The frame of a 96-channel pipetting press is a C seen from the side. Two sills form its lower limb: each carries half the ware stage in front and one upright behind.

Measure y rearward from the head's axis and z from the base plate.
- Base: M6 screws come up into the sill at y 8 and 78, reaching 10.5 mm.
- Stage: rests at z 34, back to y 68. M4 screws pass up to it at y −8 and 42; 4 mm dowels locate it at y −20 and 56.
- Upright: 16 mm wide, stands at z 34 from y 105 to 160. M6 screws pass up to it at y 120 and 152; a 4 mm dowel locates it at y 136.
- A panel at y 70 has an opening 22 mm wide and 35 mm high for the sill.
- Load: 480 N down at y 0, returned through the upright. The whole frame may let the tip rows, 63 mm from first to last, differ by 0.3 mm.
- 600 a year.

Stiffness matters more than strength here, because any slope of the stage shows up as a height difference between tip rows. The sill is therefore a solid bar of aluminium 6061-T6, milled and anodised, which uses the full 34 mm between base and stage.

It is 20 mm wide, which leaves 1 mm each side in the panel's opening and 6.7 mm of metal beside each 6.6 mm hole. At the front upright screw, 480 N x 120 mm = 57.6 N m; over the 13.4 mm left there, that is 22 MPa. The slope is about 480 x 120² / 2EI = 0.0008 rad, or 0.05 mm over 63 mm, a sixth of the allowance.

The bar runs 190 mm, from 10 mm ahead of the first dowel to the upright's rear face. Three reamed seats, 7 mm deep, hold the dowels that align stage and upright. The long screws pass straight through, so they clamp base, sill and upper part together.

The model, in CadQuery:

```python
"""Sill. The lower limb of the C: stage and upright stand on it, on dowels."""

import cadquery as cq

THREAD_PITCH = {2.5: 0.45, 3: 0.5, 4: 0.7, 5: 0.8, 6: 1, 8: 1, 16: 1}  # M8 and M16 are fine
CLEARANCE = {2.5: 2.7, 3: 3.4, 4: 4.5, 5: 5.5, 6: 6.6}
DOWEL_SEAT = 3.98
DOWEL_DEPTH = 7
PLINTH_H = 36
SPIGOT_H = 2
SILL_W, SILL_H, SILL_Y = 20, PLINTH_H - SPIGOT_H, -30
UPRIGHT_Y = 105
UPRIGHT_D = 55
UPRIGHT_BOLTS, UPRIGHT_DOWEL = (15, 47), 31
SILL_BOLTS = (8, 78)
STAGE_BOLTS = (-8, 42)
STAGE_DOWELS = (-20, 56)
SILL_DOWELS = (*STAGE_DOWELS, UPRIGHT_Y + UPRIGHT_DOWEL)


def drilled_up(points, d, depth):
    return cq.Workplane("XY").pushPoints(points).circle(d / 2).extrude(depth)


def drilled_down(points, d, depth):
    top = cq.Workplane("XY", origin=(0, 0, SILL_H))
    return top.pushPoints(points).circle(d / 2).extrude(-depth)


def tapped(points, d, depth):
    """Blind threads, drilled two pitches deeper."""
    pitch = THREAD_PITCH[d]
    return drilled_up(points, d, depth).union(drilled_up(points, d - pitch, depth + 2 * pitch))


def reamed(points, d, depth):
    """Blind seats, drilled 1 deeper."""
    return drilled_down(points, d, depth).union(drilled_down(points, round(d - 0.2, 1), depth + 1))


sill = (
    cq.Workplane("XY")
    .box(SILL_W, UPRIGHT_Y + UPRIGHT_D - SILL_Y, SILL_H, centered=(True, False, False))
    .translate((0, SILL_Y, 0))
    .cut(drilled_up([(0, UPRIGHT_Y + y) for y in UPRIGHT_BOLTS], CLEARANCE[6], SILL_H))
    .cut(drilled_up([(0, y) for y in STAGE_BOLTS], CLEARANCE[4], SILL_H))
    .cut(tapped([(0, y) for y in SILL_BOLTS], 6, 13))
    .cut(reamed([(0, y) for y in SILL_DOWELS], DOWEL_SEAT, DOWEL_DEPTH))
)

result = sill
```
